A mobile robot has a central bay between two upright frame walls. Two identical partitions cross it. One is the end stop for the battery and carries its socket; the other stands 142.5 mm further on, where cables pass. Heights are from the floor, widths from the bay's centreline.

- Floor plate: top at 30 mm. Frame walls: inner faces at ±130.5 mm, tops at 218.5 mm. The partition ties all three together.
- Battery: 18 kg, 256 mm wide, from 75 to 185 mm high. In a collision it pushes with 180 N.
- Battery socket: a 50 x 24 mm nose centred at 110 mm height, held by two M4 x 8 screws at ±33 mm, through a flange 5.5 mm thick. The nose is 15 mm long and at least 11 mm must enter the battery.
- Cables cross at heights of 158 to 190 mm, within ±106 mm.
- Dry indoor use; 200 a year.

The partition has to be a stop, a socket panel and a tie between walls, with a way through for cables. A flat plate does all of it: 3 mm S235, laser-cut and welded to the floor and both walls. At 3 mm, 12 mm of the socket's nose still enters the battery.

The plate is 261 mm wide and runs from 30 to 212 mm high. The cable window is 225 x 56 mm, from 137 to 193 mm, with 10 mm corner radii. It leaves 18 mm at each side and 19 mm above, so the frame round it stays closed. The battery bears on the plate below the window and beside it.

The socket's opening is 51 x 25 mm, 0.5 mm clear all round, with 14.5 mm of metal between it and the window. The two M4 threads are cut straight into the plate. That gives the screws about three and a half turns, enough for a light socket, and needs no loose nuts behind the battery.

CAD program (FreeCAD, mm):

```python
"""Cross wall, drawn lying flat: x runs across the bay from its centreline, y is the height from the floor, and the battery bears on the face at z = 0."""

import FreeCAD as App
import Part
from FreeCAD import Vector

SIDES = (-1, 1)
SKIRT_Z = 26
FLOOR_T = 4
FLOOR_Z = SKIRT_Z + FLOOR_T
POST_W = 25
POST_Y = 147
WALL_T = 4
WALL_Y = POST_Y - POST_W / 2 - WALL_T  # inner face
DOCK_Z = 110
DOCK_NOSE = (50, 24, 12)
DOCK_SCREWS = 66
CROSS_T = 3
CROSS_TOP = 212


def window(y, width, height, radius):
    """A cutter for a round-cornered opening centred at height y."""
    box = Part.makeBox(width, height, CROSS_T + 2, Vector(-width / 2, y - height / 2, -1))
    corners = [e for e in box.Edges if e.BoundBox.ZLength > CROSS_T]
    return box.makeFillet(radius, corners)


def tapped(x, y, m):
    """A cutter for a threaded through hole, at the thread's nominal diameter."""
    return Part.makeCylinder(m / 2, CROSS_T + 2, Vector(x, y, -1))


CROSS_HOLES = [tapped(side * DOCK_SCREWS / 2, DOCK_Z, 4) for side in SIDES]

piece = Part.makeBox(2 * WALL_Y, CROSS_TOP - FLOOR_Z, CROSS_T, Vector(-WALL_Y, FLOOR_Z, 0))
piece = piece.cut(window(165, 2 * WALL_Y - 36, 56, 10))
piece = piece.cut(window(DOCK_Z, DOCK_NOSE[0] + 1, DOCK_NOSE[1] + 1, 2))
for hole in CROSS_HOLES:
    piece = piece.cut(hole)

result = piece
Part.show(result)
```
